Above the heel of an orthopaedic shoe, the back of the ankle needs a soft edge that stands higher than the shoe's upper. The upper's inner face is round there, with a 28 mm radius about the heel's centre, and continues forward on both sides for 20 mm, each side spreading by 4.3°; its top edge is 72 mm above the shoe's underside, and the piece is sewn to it. The patient can't feel pressure in the foot, wears the shoe for an hour a day, and six pieces are needed a year.

A patient without feeling must not sit against the upper's cut edge, so the collar lies inside it and rises above it. It is a strip of 2 mm leather, 43 mm wide, from 46 to 89 mm above the underside. The lower 26 mm overlap the upper for sewing, and the top 17 mm stand free and give with the ankle.

It bends round the heel with a 26 mm inner radius, so that its outer face lies on the upper without folds. It then runs 20 mm straight along each side, as far as the upper's high part. The corners are rounded to 8 mm so that they don't dig in.

Cut square, the lower edge and the two front ends would make a 2 mm step inside the shoe, against skin that doesn't feel it. So before the leather is formed, its inner face is skived along the lower edge, down to 0.5 mm over the last 10 mm. This thin edge is glued to the upper so that it can't curl up, and the seam runs in the 16 mm of full thickness between it and the upper's top edge. Above the skived edge the front ends keep their 2 mm: the upper's cut edge ends level with them, and where they stand free over it, an edge of 0.5 mm would cut into the skin. Their step stays, so they are rounded, like the free top edge: to 1.2 mm on the skin's side and 0.4 mm on the outside.

It is cut from hide and formed damp, and so keeps its curve before it is sewn.

The model, in FreeCAD:

```python
"""Sandal collar. The origin is at the front end of one side, on the outer face and at half the width, 67.5 mm above the shoe's underside; x runs back toward the heel, y up and z into the shoe."""

import FreeCAD as App
import Part
from FreeCAD import Vector

LEATHER = 2
HEEL_R = 30
FLARE = 4.3
HEEL_FRONT = 20
COLLAR_Z = (46, 89)
SKIVE_W, SKIVE_EDGE = 10, 0.5  # along the lower edge: how far up the leather is thinned, and what is left at the edge
ROUND_IN, ROUND_OUT = 1.2, 0.4  # of the edges, on the skin's side and on the outside

HEEL_TURN = 180 - 2 * FLARE
HEEL_CENTRE = Vector(HEEL_FRONT, 0, HEEL_R - LEATHER)
width = COLLAR_Z[1] - COLLAR_Z[0]
corner = 8


def heel_turn(angle):
    return App.Placement(Vector(0, 0, 0), App.Rotation(Vector(0, -1, 0), angle), HEEL_CENTRE)


def strip_section():
    def spot(x, height, angle=0):
        return heel_turn(angle).multVec(Vector(x, -width / 2, height))

    def bend(height):
        return [spot(HEEL_FRONT, height, angle) for angle in (0, HEEL_TURN / 2, HEEL_TURN)]

    outer, inner = bend(0), bend(LEATHER)
    ends = [spot(2 * HEEL_FRONT, height, HEEL_TURN) for height in (0, LEATHER)]
    return Part.Face(Part.Wire([
        Part.LineSegment(spot(0, 0), outer[0]).toShape(),
        Part.Arc(*outer).toShape(),
        Part.LineSegment(outer[2], ends[0]).toShape(),
        Part.LineSegment(ends[0], ends[1]).toShape(),
        Part.LineSegment(ends[1], inner[2]).toShape(),
        Part.Arc(inner[2], inner[1], inner[0]).toShape(),
        Part.LineSegment(inner[0], spot(0, LEATHER)).toShape(),
        Part.LineSegment(spot(0, LEATHER), spot(0, 0)).toShape(),
    ]))


def skive_section(x):
    """What the knife takes off the inner face, seen along the strip."""
    low, slope = -width / 2, (LEATHER - SKIVE_EDGE) / SKIVE_W
    points = [Vector(x, low + y, SKIVE_EDGE + y * slope) for y in (-1, 2 * SKIVE_W)]
    points.append(Vector(x, low - 1, SKIVE_EDGE + 2 * SKIVE_W * slope))
    return Part.Face(Part.makePolygon(points + points[:1]))


piece = strip_section().extrude(Vector(0, width, 0))

# Only the four corner edges are as long as the leather is thick.
piece = piece.makeFillet(corner, [e for e in piece.Edges if abs(e.Length - LEATHER) < 0.01])

# From its long bend each round runs on along the whole outline, first the inner one, then the outer one.
for bend, radius in ((-3, ROUND_IN), (-1, ROUND_OUT)):
    piece = piece.makeFillet(radius, [sorted(piece.Edges, key=lambda e: e.Length)[bend]])

# The skive takes the inner round off the lower edge; the outer one lies against the upper there.
along = Vector(HEEL_FRONT + 1, 0, 0)
piece = piece.cut(skive_section(-1).extrude(along))
piece = piece.cut(skive_section(HEEL_FRONT).extrude(along).transformed(heel_turn(HEEL_TURN).toMatrix()))
piece = piece.cut(skive_section(HEEL_FRONT).revolve(HEEL_CENTRE, Vector(0, -1, 0), HEEL_TURN))

result = piece.removeSplitter()
Part.show(result)
```
